Two plates a side hold a robot's track gear. This is the one nearer the hull. (x, z) in mm from mid-length and ground.

- Post shoulders stop its hull face 37.5 from the track's middle; arms swing from 33.25 inward beside it.
- Below it the arms reach out into its plane: 16 mm shock washers with their screws, centred up to (-318, 144), (-200, 161), (-25, 161) and (150, 161); a 16.5 collar, centred up to (-342, 131); wheel ends, up to z 145.
- 15.96 posts pass through at (-245, 180), (-70, 180), (105, 180), (246, 203).
- Pin spigots: 11.96 at (-364, 173); 10.96 at (-255, 234), (-123, 240), (52, 240), (227, 240). They engage 0.5 less than the plate's thickness.
- 11.97 roller axles at (-172, 257), (102, 257), (288, 250). Track lugs pass 15 above these centres.
- M5 screws at x -383 and -323, z 203 and 247.
- An idler carrier, 24 high about z 225, spans x -416 to -327 and slides 15 forward, 12 back. A spanner must reach (-302, 225).
- Shocks: up to 4,400 N, shared by two plates.
- Wet, muddy; 120 a year.

The worst local load is half a shock's 4,400 N on an 11 mm spigot. In a 4 mm plate, with 3.5 mm engaged, that is 2,200 / 38.5 = 57 MPa, which 6061-T6 bears easily. Four millimetres also leaves the arms 0.25 mm of air. The plate is laser-cut, and the holes for posts and pins are then reamed to 16, 12 and 11 mm, because they set the spacing of the running gear. Axle and screw holes stay at 12.2 and 5.5 mm. It stays bare, as 6061 stands the wet well.

The lower edge rises between the pivots and drops round each one. At the rollers the top has lobes of 10.5 mm radius, which pass 4.5 mm under the lugs. Four windows take out weight between the loaded points.

In front, an open slot 26 mm high clears the carrier by 1 mm above and below. It runs on behind the carrier to x -275, to let the spanner in.

The model, in CadQuery:

```python
"""Inner side plate. The program's x and y are the brief's x and z; the thickness runs along the program's z."""

import cadquery as cq

CLEAR = {3: 3.4, 4: 4.5, 5: 5.5, 6: 6.6, 8: 9, 10: 11}  # ISO 273 clearance holes
AXLE_HOLE = 12.2
IDLER = (-403, 225)
RETURN_ROLLERS = ((-172, 257), (102, 257), (288, 250))
FRONT_PIVOT = (-364, 173)
PIVOT_X = -245
PIVOT_Z = 180
PIVOT_PITCH = 175
PIVOTS = [(PIVOT_X + k * PIVOT_PITCH, PIVOT_Z) for k in range(3)]
POSTS = [*PIVOTS, (246, 203)]
SHOCK_TOPS = [(-255, 234), *((x + 122, z + 60) for x, z in PIVOTS)]
PLATE_T = 4
PLATE_TOP, PLATE_NOSE, PLATE_LOBE_R, PLATE_CORNER = 260, -408, 10.5, 2  # the lugs pass the lobes with 4.5
PLATE_LOWER_EDGE = [(PLATE_NOSE, 204), (-377, 153), (-355, 153), (-336, 182), (-294, 194), (-267, 161), (-237, 159), (-204, 201), (-120, 197), (-92, 160), (-61, 159),
                    (-35, 193), (60, 189), (83, 160), (113, 159), (133, 184), (190, 181), (209, 159), (266, 189), (298, 240)]
PLATE_WINDOWS = [[(-236, 237), (-195, 237), (-168, 217), (-224, 219)], [(-91, 238), (-41, 238), (-20, 218), (-80, 221)],
                 [(18, 228), (57, 201), (0, 204)], [(116, 236), (180, 236), (212, 207), (209, 202), (136, 204)]]
SLIDE_H, SLIDE_END, SLIDE_WINDOW = 26, -305, [(-275, 224), (-278, 240), (-318, 240)]
BUSH = dict(bore=16, od=18, oversize=0.04, length=12, flange=24, wall=1)
PIVOT_SPIGOT_D = 12
SHOCK_SPIGOT_D = 11
GUIDE_SCREWS = [(x, z) for x in (20, 80) for z in (-22, 22)]
GUIDE_M = 5


def outline(points, radius):
    return cq.Workplane("XY").polyline(points).close().extrude(PLATE_T).edges("|Z").fillet(radius)


post_hole = BUSH["bore"]

low, high, (rear_x, rear_z) = IDLER[1] - SLIDE_H / 2, IDLER[1] + SLIDE_H / 2, RETURN_ROLLERS[-1]
slot = [(PLATE_NOSE, high), (SLIDE_WINDOW[-1][0] - 6, high), *SLIDE_WINDOW[::-1], (SLIDE_END, low), (PLATE_NOSE, low)]
plate = outline([*PLATE_LOWER_EDGE, (rear_x + 10.5, rear_z + 3), (rear_x, PLATE_TOP), (PLATE_NOSE + 13, PLATE_TOP), (PLATE_NOSE, high + 8), *slot], PLATE_CORNER)
plate = plate.union(cq.Workplane("XY").pushPoints(RETURN_ROLLERS).circle(PLATE_LOBE_R).extrude(PLATE_T))
for window in PLATE_WINDOWS:
    plate = plate.cut(outline(window, 1))

plate = (
    plate.faces(">Z").workplane(origin=(0, 0, 0))
    .pushPoints(RETURN_ROLLERS).hole(AXLE_HOLE)
    .pushPoints(POSTS).hole(post_hole)
    .pushPoints([FRONT_PIVOT]).hole(PIVOT_SPIGOT_D)
    .pushPoints(SHOCK_TOPS).hole(SHOCK_SPIGOT_D)
    .pushPoints([(IDLER[0] + x, IDLER[1] + z) for x, z in GUIDE_SCREWS]).hole(CLEAR[GUIDE_M])
)

result = plate
```
